Design the body of a drone's camera, which tilts between the arms of a fork. Datum: centre of the tilt axis; x to port, y aft, z up.

- Fork faces at x = ±26. Behind, everything must stay within 28 mm of the tilt axis.
- Tilt motor, 26 mm across, from x = -26 to -14; it drives the body by three M2 screws on a 12 mm circle.
- Far bearing, 7 mm outside and 3 mm wide, ending at x = 25.5.
- A fixed 2 mm pin in the port arm, 9.2 mm from the axis and 30° above straight aft, must stop tilt at 95° down and 35° up.
- Image sensor, 20 × 23 × 3 mm, its back at y = 15.5, with M2 screws at z = ±9. It gives off 1 W.
- Front cover at y = -17.5, M1.6 screws at (±22.3, ±11.6).
- Focus sensor in the cover, at x = -16.6, z = 9.8; its 0.8 mm lead runs behind the cover to the image sensor.
- The image sensor's 2 mm cable comes in along the tilt axis, through the motor's 7 mm hollow shaft.

Quantity: 120 a year.

Heat and bearing alignment both call for metal, so the housing is milled from 6061 and anodised. The sensor is screwed to a 5 mm back wall, and seven grooves along the top, 2 mm deep, add surface for its 1 W.

The body is 51 mm wide, 0.5 mm clear of each fork face, and 36 mm high. Its rear corners pass 27.3 mm from the axis, inside the 28 mm allowed.

A 27 mm pocket takes the tilt motor and leaves a 2 mm wall to screw it to. Holes in the opposite wall let the screwdriver through. The bearing's seat is 6.99 mm, a light press.

For the stop, an arc-shaped groove runs round the bearing, 2.6 mm wide and 2 mm deep. Its centre line spans 126°; with the pin's play that allows the 130° asked, with no extra part.

The part in build123d (millimetres):

```python
"""Camera housing."""

import math
from build123d import *

LEAD_IN = 0.3
TILT_BEARING_SEAT = 6.99
CAMERA_W, CAMERA_H, CAMERA_D, BEZEL_T, FIN_PITCH, BEZEL_SCREW, EYE_AT = 51, 36, 41, 3, 5.5, (22.3, 11.6), (-16.6, 9.8)
GIMBAL_MOTOR_D = 26
GIMBAL_MOTOR_H = 12
GIMBAL_PCD = 12
FORK_IN = 26
SENSOR_Y, SENSOR_SCREW_Z, SENSOR_THREAD = 15.5, 9, 2.8
TILT_STOP_R = 9.2
TILT_GROOVE = 63
TILT_GROOVE_W = 2.6
TILT_GROOVE_DEPTH = 2


def cosd(angle):
    return math.cos(math.radians(angle))


def sind(angle):
    return math.sin(math.radians(angle))


def polar(radius, angle):
    return radius * cosd(angle), radius * sind(angle)


ADD = Mode.ADD
CUT = Mode.SUBTRACT
X = Vector(1, 0, 0)
Y = Vector(0, 1, 0)
SIGNS = (1, -1)
PITCHES = {1.6: 0.35, 2: 0.4, 2.5: 0.45, 3: 0.5, 4: 0.7}
TAP_DRILL = {1.6: 1.25, 2: 1.6, 2.5: 2.05, 3: 2.5, 4: 3.3}


def outline(points):
    """A sketch through corners (u, v) or (u, v, radius)."""
    with BuildSketch() as sketch:
        Polygon(*[p[:2] for p in (points if signed_area(points) > 0 else points[::-1])], align=None)
        for u, v, radius in (p for p in points if len(p) > 2):
            fillet(sketch.vertices().sort_by_distance((u, v, 0))[0], radius)
    return sketch.sketch


def signed_area(points):
    return sum(a[0] * b[1] - b[0] * a[1] for a, b in zip(points, [*points[1:], points[0]])) / 2


def both(points):
    """The corners of one half, and their mirror image across u = 0."""
    return [*points, *[(-p[0], *p[1:]) for p in points[::-1]]]


def corners(u, v):
    return [(a * u, b * v) for a in SIGNS for b in SIGNS]


def oblong(u0, u1, v0, v1, radius=0):
    return [(u, v, radius) if radius else (u, v) for u, v in ((u0, v0), (u1, v0), (u1, v1), (u0, v1))]


def slot(a, b, width):
    with BuildSketch() as sketch:
        SlotCenterPoint(((a[0] + b[0]) / 2, (a[1] + b[1]) / 2), b, width)
    return sketch.sketch


def prism(axis, a, b, shape, mode=ADD, at=Location()):
    """Extrudes corners or a sketch along an axis from a to b; (u, v) are the two other coordinates in their order."""
    plane = {"X": Plane.YZ.offset(min(a, b)), "Y": Plane.XZ.offset(-max(a, b)), "Z": Plane.XY.offset(min(a, b))}[axis]
    sketch = outline(shape) if isinstance(shape, list) else shape
    extrude(at * plane.location * sketch, abs(b - a), mode=mode)


def aim(point, way, side=None):
    """The place whose z axis points along way."""
    return Plane(origin=point, z_dir=way, x_dir=side).location


def pegs(points, way, d, length, mode=ADD, at=Location()):
    with Locations(*[at * aim(p, way) for p in points]):
        Cylinder(d / 2, length, align=(Align.CENTER, Align.CENTER, Align.MIN), mode=mode)


def holes(points, way, d, depth, at=Location()):
    pegs(points, way, d, depth, CUT, at)


def tapped(points, way, d, depth):
    """Blind threads, drilled two pitches deeper."""
    holes(points, way, d, depth)
    holes(points, way, TAP_DRILL[d], depth + 2 * PITCHES[d])


def seats(points, way, d, depth):
    """Fitting bores with a lead-in."""
    for p in points:
        turned([(0, 0), (d / 2 + LEAD_IN, 0), (d / 2, LEAD_IN), (d / 2, depth), (0, depth)], CUT, aim(p, way))


def turned(profile, mode=ADD, at=Location()):
    """Revolves corners (r, z) about z."""
    revolve(at * Plane.XZ.location * outline(profile), Axis.Z.located(at), mode=mode)


def circle_of(d, count, first=0):
    return [polar(d / 2, first + k * 360 / count) for k in range(count)]


GIMBAL_SCREWS = circle_of(GIMBAL_PCD, 3, 90)
CAMERA_FRONT = -CAMERA_D / 2 + BEZEL_T
CAMERA_SHAPE = both([(20.3, CAMERA_H / 2), (CAMERA_W / 2, 11.7), (CAMERA_W / 2, -11.7), (20.3, -CAMERA_H / 2)])
TILT_SEAT = GIMBAL_MOTOR_H - FORK_IN

half = CAMERA_W / 2
with BuildPart() as housing:
    prism("Y", CAMERA_FRONT, CAMERA_D / 2, CAMERA_SHAPE)
    for k in range(-3, 4):
        prism("Z", CAMERA_H / 2 - 2, CAMERA_H / 2, slot((k * FIN_PITCH, CAMERA_FRONT + 3), (k * FIN_PITCH, CAMERA_D), 2.8), CUT)
    # Rooms of the sensor, the tilt motor and the far bearing, with screwdriver holes
    prism("Y", CAMERA_FRONT, SENSOR_Y, oblong(TILT_SEAT + 2, 19.5, -15.5, 14.5, 5.2), CUT)
    prism("Y", CAMERA_FRONT, CAMERA_FRONT + 1.5, slot(EYE_AT, (-5, EYE_AT[1]), 3.2), CUT)
    holes([(-half, 0, 0)], X, GIMBAL_MOTOR_D + 1, half + TILT_SEAT)
    holes([(-half, y, z) for y, z in GIMBAL_SCREWS], X, 2.2, CAMERA_W)
    holes([(-half, 0, 0)], X, 5.5, half)
    seats([(half, 0, 0)], -X, TILT_BEARING_SEAT, 3)  # bearing 683
    holes([(half, 0, 0)], -X, 5.5, half)
    with BuildSketch(Plane.YZ.offset(half)):  # the tilt stop's groove
        with BuildLine(mode=Mode.PRIVATE):
            sweep = CenterArc((0, 0), TILT_STOP_R, -TILT_GROOVE, 2 * TILT_GROOVE)
        SlotArc(sweep, TILT_GROOVE_W)
    extrude(amount=-TILT_GROOVE_DEPTH, mode=CUT)
    tapped([(x, CAMERA_FRONT, z) for x, z in corners(*BEZEL_SCREW)], Y, 1.6, 4.4)
    tapped([(0, SENSOR_Y, s * SENSOR_SCREW_Z) for s in SIGNS], Y, 2, SENSOR_THREAD)

result = housing.part
```
